- Two of these carry a camera and laser turret on top of a steel frame, under a robot's roof.
- Datum: middle of the front beam's top face; y aft, z up.
- The frame's two cross beams are 30 mm wide and flat on top, with middles at y 0 and y 290.
- The roof sheet's underside lies at z 8 and should rest on the rail.
- The turret's plate is held by M8 bolts from above at y 35 and y 325. Nobody can reach a nut below.
- In jolts each bolt pulls or pushes with about 1 kN.
- Dry, inside the hood. Make 60 a year.

The bolts miss the beams by 20 mm, so something must bridge from beam to bolt, fill the 8 mm under the roof and hold a thread. A flat steel bar does all three.

I take 40 × 8 mm mild steel, sawn to 370 mm and welded to both beams. The front bolt, between the beams, is the worse. It is bent most when one bolt pushes and the other pulls. With the bar taken as free to turn on both beams, 1 kN at each bolt then bends it there with 1,000 × 35 × (255 + 35) / 290 = 35 N m, which is 6 × 35,000 / (32 × 8²) = 103 MPa across the bolt's hole, under half of the steel's yield of 235 MPa.

Each bolt has its own tapped M8 hole. Eight millimetres of thread in steel is one bolt diameter, enough for this load, and the bolts go in blind from above. The bar runs 25 mm past the middle of the front beam, for the weld, and 20 mm past the rear bolt.

CAD program (CadQuery, mm):

```python
"""Frame rail. Here y = 0 lies 120 mm aft of the front beam's middle; z = 0 is the beams' top."""

import cadquery as cq

LEFT, RIGHT = 1, -1
SIDES = (LEFT, RIGHT)
FRAME_Y = (-120, 170)
FRAME_FLAT = (40, 8)
ROOF_PLATE_Y = 60
ROOF_BOLT_GRID = (424, 290)


def flat_bar(size, start, end, holes):
    """A length of flat bar along y, on z = 0; holes are (y, diameter)."""
    bar = (
        cq.Workplane("XY")
        .center(0, (start + end) / 2)
        .box(size[0], end - start, size[1], centered=(True, True, False))
    )
    for y, d in holes:
        bar = bar.cut(cq.Workplane("XY").center(0, y).circle(d / 2).extrude(size[1]))
    return bar


bolts = [ROOF_PLATE_Y + s * ROOF_BOLT_GRID[1] / 2 for s in SIDES]

result = flat_bar(FRAME_FLAT, FRAME_Y[0] - 25, bolts[0] + 20, [(y, 8) for y in bolts])
```
